The lid arm of a small vacuum chamber turns with a bronze sleeve, and this part locates that sleeve in the arm and draws the arm's walls on to it. Measured from the middle of the hinge, the sleeve reaches 16.4 mm to each side with a 4.2 mm bore, the arm's 1.5 mm walls end at 18 mm with reamed 4.2 mm holes and must close by 0.1 mm each, and outside them sit bought M4 dome nuts with 4.8 mm of depth. It is pushed in from one side, stays in dry indoor air, and at worst carries (40 N × 165 mm + 7 N × 96 mm) / 10 mm − 47 N = 680 N across the axis, when someone leans on the lid with the chamber's glass removed and it rests on a stop 10 mm in front of the hinge; we need 200 a year.

Locating and clamping need different surfaces, so the rod has a plain shank and two threaded ends. Free-cutting stainless turns and threads cleanly and needs no coating.

The shank is 4.17 mm in diameter, 0.03 mm under the reamed holes. An M4 thread in the walls would leave 0.2 mm of play. At more than eight diameters long the shank is too slender to turn true, so it is ground centreless.

It is 35.5 mm long and ends 0.15 mm inside each outer face of the arm once the walls are drawn in. The nuts therefore press on the walls and not on the rod's shoulders. Undercuts 3 mm in diameter and 1.2 mm wide let them run up fully.

The overall length of 44.5 mm puts 4.35 mm into each nut, short of its 4.8 mm bottom. Even with all 680 N on one wall, the shank sees 680 N / 13.7 mm² = 50 MPa in shear.

The part in OpenSCAD (millimetres):

```openscad
// Hinge rod.

$fn = 96;

ARM_W = 36;
ROD_D = 4.17;
ROD_THREAD = 4;
ROD_L = 44.5;
ROD_SHANK = ARM_W - 0.5;  // the shank ends within the arm, so that the nuts clamp
ROD_RELIEF = [3, 1.2];

// Its plain shank fits the sleeve and both walls of the arm; the ends are M4
shank = ROD_D / 2;
major = ROD_THREAD / 2;
root = ROD_RELIEF[0] / 2;
shoulder = ROD_SHANK / 2;
end = ROD_L / 2;
relief = shoulder + ROD_RELIEF[1];

// The outline of the upper half, as [radius, z] corners
half = [
    [shank, shoulder - shank + major],
    [major, shoulder],
    [root, shoulder],
    [root, relief],
    [major, relief],
    [major, end - major + root],
    [root, end],
    [0, end]
];

module rod() {
    rotate_extrude()
        polygon(concat(
            [for (i = [len(half) - 1 : -1 : 0]) [half[i][0], -half[i][1]]],
            half
        ));
}

rod();
```
